A small gear motor lies in a cradle on top of a gear case and has to be held down in it. The motor's gearbox is 12 mm wide, 10 mm high and 9 mm long. On each side of it, 9 mm from its centreline and level with the middle of its length, stands a post with a pilot hole for a 2.2 mm screw. The tops of the posts and of the gearbox are level, 10 mm above the cradle. When the motor runs against its end stop it twists with 0.12 N·m, which pushes one edge of the gearbox up with 11 N. There are two such motors in each cleaning robot, so the line fits 100,000 clamps a year by hand.

With posts and gearbox level, a flat strap does the job, and it cannot be fitted upside down. It is 25 mm long, 7 mm wide and 2 mm thick, with round ends and two 2.6 mm holes 18 mm apart. The 7 mm width stays within the gearbox's 9 mm length, so it bears on the rigid part of the motor.

The 11 N acts 6 mm from the middle, only 3 mm from a screw. The strap bends there with 11 x 3 x 15 / 18 = 28 N·mm. Its section modulus is 7 x 2² / 6 = 4.7 mm³, which gives 6 MPa, well within ABS.

It is moulded in a plain two-plate tool and gated at its side, so both faces stay flat.

The model, in CadQuery:

```python
"""Lift motor clamp."""

import cadquery as cq

THIN = 2  # the strap's thickness
SIDES = (1, -1)  # left, right
SMALL_CLEAR = 2.6
CLAMP_V = 9

result = (
    cq.Workplane("XY")
    .slot2D(2 * CLAMP_V + 7, 7, 90)
    .pushPoints([(0, s * CLAMP_V) for s in SIDES])
    .circle(SMALL_CLEAR / 2)
    .extrude(THIN)
)
```
